- Fills the gap between a machine's main beam and its support after the beam has been levelled. The nominal gap is 5 mm.
- Datum: midpoint between two M20 bolts, which stand 60 mm apart and pass up through the gap.
- The bolts are already in place, loosely, when this part goes in. It can only come from the outside, square to the line of the bolts.
- The support's holes are 26 mm wide, so a bolt may stand off centre by up to 3 mm.
- The support plate's outer edge lies 35 mm outside the bolts' line. A levelling screw, 16 mm thick, stands 60 mm inside it.
- Squeezed by both bolts, up to about 120 kN each.
- Indoors, with oil and dust.
- Needed: 480 a year.

The shim has to slip in round two bolts that are already there, so its holes become slots that are open to one long edge. They are 26 mm wide, like the holes in the support, and follow a bolt wherever it stands. Each ends in a half circle centred on the bolts' line.

The outline is 120 x 60 mm. It stays 5 mm inside the support's edge and 22 mm clear of the levelling screw. About 5,100 mm² is left to bear on, so 240 kN from both bolts gives 47 MPa, far below the yield of S235.

It is drawn as one flat laser-cut piece, 5 mm thick for the nominal gap. On site it is made up of leaves from 0.1 to 2 mm, to suit the real gap. Zinc plating keeps rust out of a joint that may have to be levelled again.

CAD program (build123d, mm):

```python
"""Shim pack."""

from build123d import *

SADDLE_BOLT_X = (-220, -160, 160, 220)
SADDLE_DOWEL_X = 190
SADDLE_HOLE = 26
SHIM, SHIM_T = (120, 60), 5
UP, DOWN, RIGHT, LEFT, BACK, FRONT = (Vector(v) for v in ((0, 0, 1), (0, 0, -1), (1, 0, 0), (-1, 0, 0), (0, 1, 0), (0, -1, 0)))
CUT = Mode.SUBTRACT


def slab(wide, long, thick, radius=5, x=0, y=0, z=0, mode=Mode.ADD):
    """A rectangle with round corners, standing on z."""
    with BuildSketch(Plane.XY.offset(z)) as outline:
        with Locations((x, y)):
            RectangleRounded(wide, long, radius)
    extrude(outline.sketch, thick, dir=UP, mode=mode)


with BuildPart() as shim:
    slab(*SHIM, SHIM_T)
    with BuildSketch():
        with Locations(*[(x - SADDLE_DOWEL_X, -SHIM[1] / 2) for x in SADDLE_BOLT_X[2:]]):
            SlotCenterToCenter(SHIM[1], SADDLE_HOLE, rotation=90)
    extrude(amount=SHIM_T, mode=CUT)

result = shim.part
```
